A small toy quadcopter needs a top cover that gives it its look, closes over the electronics and works the power switch; it is handled by children and may fall 1 m. With the origin at the centre of the seam to the frame (x left, y aft, z up, mm), 1.4 mm screws come up through a deck whose top is at z −2, at (±17.2, −4.4) and (±3.9, 26.7); the switch's top is at (0, 15.7, −0.3) and makes after 0.2 at 1.2 N; and tubes of 4.4 diameter, centred on the seam, hold lamps that look out from y −32.8, y 33.4 and x ±25, with flanges ending 4.9 inside. Ducts of 17.9 radius stand at (±26.5, ±23.5), an antenna wire rises to z 7.5, nothing may pass z 16, and 100,000 covers are needed a year.

As the cover is what the customer sees, it is ABS, moulded in a polished cavity with a 1 mm skin. Its spine rises 12.2 mm above the seam and clears the antenna. Flat wings reach out to the side lamps and follow the ducts in plan, and their edges lean 4° so that they leave the mould.

The power button is part of the skin: a 0.6 mm horseshoe slot frees a tongue with a 3.6 mm neck. A post under it ends 0.15 mm above the switch, so a press of 0.35 mm makes contact and no separate button has to be fitted.

Four 3 mm bosses with 1.1 mm pilots reach down to the deck for the screws. Arches clear the lamp tubes by 0.2 mm, and a 1.2 mm post stands 0.2 mm behind each lamp's flange, so a knock can't push the lamp out of its seat.

The model, in FreeCAD:

```python
"""Canopy. Here the seam to the frame lies at z = 19, so every z is 19 more than in the brief; x and y are the same."""

import FreeCAD as App
import Part
from FreeCAD import Vector
import math

PLATE = 0.95
SKIN = 1.0  # canopy, ABS
ROTOR_X, ROTOR_Y = 26.5, 23.5
DUCT_TOP = 22
CAGE_TOP = 29
SEAM_Z = 19
DECK_Z = 16.05
WING_X, NOSE_Y, TAIL_Y = 25, -32.8, 33.4
FLANGE_L = 1
SEAT_D = 4.4
SEAT_L = 3.9
SEATS = [(-90, -NOSE_Y), (0, WING_X), (90, TAIL_Y), (180, WING_X)]  # heading, distance of the mouth
FUSELAGE = [  # y, top z, shoulder x, shoulder z, crease angle, foot x, foot angle, how far the foot lies aft
    (NOSE_Y, 20.5, 1.6, 20.2, 0, 3.3, 68, 0),
    (-31.6, 22.6, 2.7, 21.9, 0, 5.2, 78, 0),
    (-29.2, 25, 3.8, 23.9, 0, 7.5, 80, 0),
    (-25.5, 27.6, 4.4, 26.4, 0, 8.5, 84, 0),
    (-21, 29.7, 5, 28.3, 0, 8.7, 86, 0.5),
    (-17, 30.6, 6.1, 28.8, 4, 10.8, 72, 2.6),
    (-14.5, 31, 7, 28.9, 12, 15.4, 52, 5.8),
    (-10.5, 31.2, 5.9, 30, 27, 15.6, 52, 4.6),
    (-4, 31.2, 5.2, 30.4, 34, 13.2, 55, 3),
    (4, 30.7, 4.7, 30.2, 46, 10.8, 62, 1),
    (13, 29.5, 4.3, 29.1, 48, 9.4, 68, 0),
    (21, 27.7, 4.1, 27.3, 44, 8.4, 76, 0),
    (26.5, 26, 3.9, 25.6, 34, 7, 84, 0),
    (29.8, 24.6, 3.4, 24.1, 18, 5.8, 86, 0),
    (31.9, 22.6, 2.2, 22.2, 0, 3.8, 86, 0),
]
FOOT_Z = SEAM_Z - 0.5
WING_ROOT, WING_TIP_Z, WING_EDGE_R = (9, 24.3), 23.2, 0.5
LEADING_EDGE = [(8.5, -14.6), (16, -8.6), (WING_X, -4.7)]  # arcs through three points
TRAILING_EDGE = [(WING_X, 5), (13.7, 10.7), (8.5, 21)]
WING_END = (5.6, 28.2)
CANOPY_CLEAR_R, CANOPY_DRAFT = 18.2, 4
HOOD_R, SEAT_PLAY = 3.35, 0.2
CHEEK_AT, CHEEK_R = (13.2, -28, 25.7), 7  # the ball that dents each side of the nose
BUTTON_Y, BUTTON_R, BUTTON_SLOT, BUTTON_NECK, BUTTON_ROOT_Y = 13.7, 3.2, 0.6, 1.8, 9.4
SYMBOL_R, SYMBOL_W, SYMBOL_DEPTH = 1.8, 0.5, 0.25
BUTTON_POST_D, BUTTON_GAP, BUTTON_POST_BACK = 1.3, 0.15, 0.3  # the post stands behind the plunger's middle, as its tip swings forward
STOP_D, STOP_GAP = 1.2, 0.2  # a post behind each emitter keeps it in its seat
PILOT_D = 1.1
BOSS_D = 3
WING_SCREW, TAIL_SCREW, PILOT_TOPS = (17.2, -4.4), (3.9, 26.7), (22.6, 23.9)
CANOPY_SCREWS = [(side * x, y) for x, y in (WING_SCREW, TAIL_SCREW) for side in (-1, 1)]
BOARD_Z = 16
BOARD_T = 0.8
SWITCH_AT = (0, 15.7)
SWITCH_H = 1.9

ORIGIN, X_AXIS, Z_AXIS = Vector(0, 0, 0), Vector(1, 0, 0), Vector(0, 0, 1)


def tan(degrees):
    return math.tan(math.radians(degrees))


def both_sides(half):
    """A symmetric outline from its +x half."""
    return half + [(-x, y) for x, y in reversed(half)]


def in_four_corners(shape):
    """A round shape drawn about the z axis, at all four rotors, with its seam facing away from the fuselage."""
    return [shape.rotated(ORIGIN, Z_AXIS, turn).translated(Vector(x, y, 0))
            for x, turn in ((ROTOR_X, 0), (-ROTOR_X, 180)) for y in (-ROTOR_Y, ROTOR_Y)]


def cone(radius, at, lean, z0, z1):
    """From z0 to z1, with that radius at height at; a positive lean widens it upward."""
    return Part.makeCone(radius + (z0 - at) * tan(lean), radius + (z1 - at) * tan(lean), z1 - z0, Vector(0, 0, z0))


def way(start, end):
    """The unit vector from one point toward another."""
    return (end - start).normalize()


def arc(center, radius, a, b):
    """The short arc about a center from the direction a to the direction b."""
    return Part.Arc(center + a * radius, center + (a + b).normalize() * radius, center + b * radius).toShape()


def outline(z, *runs):
    """A face at height z, bounded by lines through two points and arcs through three."""
    edges = []
    for run in runs:
        points = [Vector(x, y, z) for x, y in run]
        curve = Part.Arc(*points) if len(points) == 3 else Part.LineSegment(*points)
        edges.append(curve.toShape())
    return Part.Face(Part.Wire(edges))


def even(rows, count=44):
    """Rows at even steps, on curves that pass through the given ones and never overshoot them."""
    steps = [math.hypot(b[0] - a[0], b[1] - a[1]) for a, b in zip(rows, rows[1:])]
    rates = [[(v - u) / h for u, v in zip(a, b)] for a, b, h in zip(rows, rows[1:], steps)]
    slopes = [rates[0], *([2 * p * q / (p + q) if p * q > 0 else 0 for p, q in zip(a, b)] for a, b in zip(rates, rates[1:])), rates[-1]]
    out = []
    for i in range(count):
        s, k = i * sum(steps) / (count - 1), 0
        while k < len(steps) - 1 and s > steps[k]:
            s, k = s - steps[k], k + 1
        t, h = s / steps[k], steps[k]
        out.append([(1 + 2 * t) * (1 - t) ** 2 * a + t * (1 - t) ** 2 * h * p + t * t * (3 - 2 * t) * b + t * t * (t - 1) * h * q
                    for a, b, p, q in zip(rows[k], rows[k + 1], slopes[k], slopes[k + 1])])
    return out


def fuselage_poles(row):
    """Half a section as Bezier poles: the crown's middle and end, which is the shoulder, then the flank down to its foot."""
    y, top, x, z, crease, foot, foot_angle, aft = row
    leaves = math.atan2(2 * (top - z), x) + math.radians(crease)
    handle = math.hypot(foot - x, z - FOOT_Z) * 0.36
    lands = math.radians(foot_angle)
    return [Vector(0, y, top), Vector(x, y, z), Vector(x + handle * math.cos(leaves), y + aft / 3, z - handle * math.sin(leaves)),
            Vector(foot - handle * math.cos(lands), y + 2 * aft / 3, FOOT_Z + handle * math.sin(lands)), Vector(foot, y + aft, FOOT_Z)]


def bezier(poles):
    curve = Part.BezierCurve()
    curve.setPoles(poles)
    return curve.toShape()


def fuselage(wall=0.0):
    """The spine and nose as one smooth body; with a wall, the room inside it."""
    rows = [fuselage_poles(row) for row in even(FUSELAGE)]
    if wall:
        rooms = []
        for k, poles in enumerate(rows):
            before, after = rows[max(k - 1, 0)], rows[min(k + 1, len(rows) - 1)]
            across = [Vector(1, 0, 0), way(poles[0], poles[1]) + way(poles[1], poles[2]), poles[3] - poles[1], poles[4] - poles[2], poles[4] - poles[3]]
            room = []
            for pole, a, b, run, more in zip(poles, before, after, across, (1, 1.08, 1.05, 1.05, 1)):
                inward = Vector(run.z, 0, -run.x).normalize()
                normal = run.cross(b - a).normalize()
                room.append(pole + inward * (wall * more / abs(normal.dot(inward))))
            rooms.append(room)
        rows = [room for room in rooms if rows[0][0].y + wall < room[0].y < rows[-1][0].y - wall / 2]
    sections = []
    for top, *flank in rows:
        other = [Vector(-p.x, p.y, p.z) for p in flank]
        crown = bezier([other[0], Vector(0, top.y, 2 * top.z - flank[0].z), flank[0]])
        sections.append(Part.Wire([crown, bezier(flank), Part.LineSegment(flank[-1], other[-1]).toShape(), bezier(other[::-1])]))
    return Part.makeLoft(sections, True, False, False, 8)


def duct_clearance(wall=0.0):
    return in_four_corners(cone(CANOPY_CLEAR_R + wall, SEAM_Z, CANOPY_DRAFT, SEAM_Z - 3, CAGE_TOP + 3))


def wing_outline(wall, z):
    """The +x half of the wings' plan at a height, drawn in by the wall and the draft."""
    drawn_in = (z - SEAM_Z) * tan(CANOPY_DRAFT)
    inset = wall + drawn_in
    corner_r = 1.5 - wall * 0.7
    reach = wall + corner_r
    leading = Part.Circle(*[Vector(x, y, z) for x, y in LEADING_EDGE])
    trailing = Part.Circle(*[Vector(x, y, z) for x, y in TRAILING_EDGE])
    lead_at, trail_at = leading.Center, trailing.Center

    # Centers of the rounded corners: two at the tip and one where the trailing edge meets the end
    x = WING_X - reach
    front = Vector(x, lead_at.y + math.sqrt((leading.Radius + reach) ** 2 - (x - lead_at.x) ** 2), z)
    rear = Vector(x, trail_at.y - math.sqrt((trailing.Radius + reach) ** 2 - (x - trail_at.x) ** 2), z)
    end = Vector(*WING_END, z)
    along = way(Vector(*TRAILING_EDGE[-1], z), end)
    inward = Vector(-along.y, along.x, 0)
    offset = end + inward * reach - trail_at
    s = math.sqrt(offset.dot(along) ** 2 - offset.dot(offset) + (trailing.Radius + reach) ** 2) - offset.dot(along)
    root = trail_at + offset + along * s

    r = corner_r - drawn_in
    begins = way(lead_at, Vector(*LEADING_EDGE[0], z))
    first = lead_at + begins * (leading.Radius + inset)  # inside the fuselage
    last = Vector(end.x + inset * (1 + inward.y) / inward.x, end.y - inset, z)
    edges = [
        arc(lead_at, leading.Radius + inset, begins, way(lead_at, front)),
        arc(front, r, way(front, lead_at), X_AXIS),
        Part.LineSegment(front + X_AXIS * r, rear + X_AXIS * r).toShape(),
        arc(rear, r, X_AXIS, way(rear, trail_at)),
        arc(trail_at, trailing.Radius + inset, way(trail_at, rear), way(trail_at, root)),
        arc(root, r, way(root, trail_at), inward * -1),
    ]
    closing = [root - inward * r, last, Vector(0, last.y, z), Vector(0, first.y, z), first]
    edges += [Part.LineSegment(a, b).toShape() for a, b in zip(closing, closing[1:])]
    return Part.Wire(edges)


def wings(wall=0.0):
    """Both wings, with tops that droop toward the tips; with a wall, the room inside them."""
    root_x, root_z = WING_ROOT
    droop = (root_z - WING_TIP_Z) / (WING_X - root_x)
    points = both_sides([(WING_X + 1, SEAM_Z - 3), (WING_X + 1, WING_TIP_Z - droop - wall), (2, root_z + droop * (root_x - 2) - wall)])
    profile = Part.makePolygon([Vector(x, -TAIL_Y, z) for x, z in points + points[:1]])
    roof = Part.Face(profile).extrude(Vector(0, 2 * TAIL_Y, 0))
    slab = Part.makeLoft([wing_outline(wall, z) for z in (SEAM_Z - 0.8, root_z + 1.2)], True, True)
    wing = slab.common(roof).Solids[0]
    if not wall:
        tops = [f for f in wing.Faces if 0.9 < abs(f.normalAt(0, 0).z) < 0.9999]
        wing = wing.makeFillet(WING_EDGE_R, [e for f in tops for e in f.Edges if e.CenterOfMass.x > 6.5])
    return wing.fuse(wing.mirror(ORIGIN, X_AXIS)).removeSplitter()


def canopy_body(wall=0.0):
    cheek = Part.makeSphere(CHEEK_R + wall, Vector(*CHEEK_AT))
    body = fuselage(wall).cut(duct_clearance(wall))
    body = body.cut([cheek, cheek.mirror(ORIGIN, X_AXIS)])
    return body.fuse(wings(wall))


def seat_cylinder(heading, mouth, radius, length, start=0):
    """A cylinder on the axis of an emitter's seat, from start outside the mouth to length inside it."""
    cylinder = Part.makeCylinder(radius, length + start, Vector(mouth + start, 0, SEAM_Z), Vector(-1, 0, 0))
    return cylinder.rotated(ORIGIN, Z_AXIS, heading)


def seat_notch(heading, mouth, length=SEAT_L + 0.2, start=1):
    """The arch in the canopy over an emitter's seat."""
    return seat_cylinder(heading, mouth, SEAT_D / 2 + SEAT_PLAY, length, start)


def button_slot():
    """The horseshoe slot that frees the power button's tongue."""
    inner, outer = BUTTON_NECK, BUTTON_NECK + BUTTON_SLOT
    inner_r, outer_r = BUTTON_R, BUTTON_R + BUTTON_SLOT
    inner_y = BUTTON_Y - math.sqrt(inner_r ** 2 - inner ** 2)
    outer_y = BUTTON_Y - math.sqrt(outer_r ** 2 - outer ** 2)
    middle, end_y = (inner + outer) / 2, BUTTON_ROOT_Y - BUTTON_SLOT / 2
    return outline(
        DUCT_TOP + 4,
        [(outer, BUTTON_ROOT_Y), (outer, outer_y)],
        [(outer, outer_y), (0, BUTTON_Y + outer_r), (-outer, outer_y)],
        [(-outer, outer_y), (-outer, BUTTON_ROOT_Y)],
        [(-outer, BUTTON_ROOT_Y), (-middle, end_y), (-inner, BUTTON_ROOT_Y)],
        [(-inner, BUTTON_ROOT_Y), (-inner, inner_y)],
        [(-inner, inner_y), (0, BUTTON_Y + inner_r), (inner, inner_y)],
        [(inner, inner_y), (inner, BUTTON_ROOT_Y)],
        [(inner, BUTTON_ROOT_Y), (middle, end_y), (outer, BUTTON_ROOT_Y)],
    )


def power_symbol():
    """The open ring and the bar on the power button, cut down to the depth of the engraving."""
    outer_r = SYMBOL_R + SYMBOL_W
    inner_y = BUTTON_Y - math.sqrt(SYMBOL_R ** 2 - 1)
    outer_y = BUTTON_Y - math.sqrt(outer_r ** 2 - 1)
    ring = outline(
        DUCT_TOP + 4,
        [(1, outer_y), (0, BUTTON_Y + outer_r), (-1, outer_y)],
        [(-1, outer_y), (-1, inner_y)],
        [(-1, inner_y), (0, BUTTON_Y + SYMBOL_R), (1, inner_y)],
        [(1, inner_y), (1, outer_y)],
    ).extrude(Vector(0, 0, 6))
    bar_l = BUTTON_R - 0.3
    bar = Part.makeBox(SYMBOL_W, bar_l, 6, Vector(-SYMBOL_W / 2, BUTTON_Y - bar_l, DUCT_TOP + 4))
    floor = fuselage().translated(Vector(0, 0, -SYMBOL_DEPTH))
    return [ring.cut(floor), bar.cut(floor)]


def make_canopy():
    posts = [Part.makeCone(BOSS_D / 2, BOSS_D / 2 + 0.12, 10, Vector(x, y, DECK_Z + PLATE)) for x, y in CANOPY_SCREWS]
    posts.append(Part.makeCone(BUTTON_POST_D / 2, BUTTON_POST_D / 2 + 0.12, 12,
                               Vector(SWITCH_AT[0], SWITCH_AT[1] + BUTTON_POST_BACK, BOARD_Z + BOARD_T + SWITCH_H + BUTTON_GAP)))
    for heading, mouth in SEATS:
        stop = Part.makeCone(STOP_D / 2, STOP_D / 2 + 0.1, 10, Vector(mouth - SEAT_L - FLANGE_L - STOP_D / 2 - STOP_GAP, 0, SEAM_Z - 0.3))
        posts.append(stop.rotated(ORIGIN, Z_AXIS, heading))
    room = canopy_body(SKIN / 2).fuse(Part.makeBox(2 * WING_X, 2 * TAIL_Y, 3, Vector(-WING_X, -TAIL_Y, SEAM_Z - 2.5)))
    posts = [post.common(room) for post in posts]

    canopy = canopy_body().fuse(seat_cylinder(*SEATS[2], HOOD_R, SEAT_L))
    canopy = canopy.cut(Part.makeBox(80, 80, 10, Vector(-40, -40, SEAM_Z - 10)))
    canopy = canopy.cut(canopy_body(SKIN))
    canopy = canopy.cut([seat_notch(*seat) for seat in SEATS])
    canopy = canopy.cut(button_slot().extrude(Vector(0, 0, 6)))
    canopy = canopy.cut(power_symbol())
    # Screw bosses, the button's post and the emitters' stops
    canopy = canopy.fuse(posts)
    pilots = []
    for (x, y), top in zip((WING_SCREW, TAIL_SCREW), PILOT_TOPS):
        for side in (-1, 1):
            pilots.append(Part.makeCylinder(PILOT_D / 2, top - DECK_Z, Vector(side * x, y, DECK_Z)))
    return canopy.cut(pilots).removeSplitter()


result = make_canopy()
Part.show(result)
```
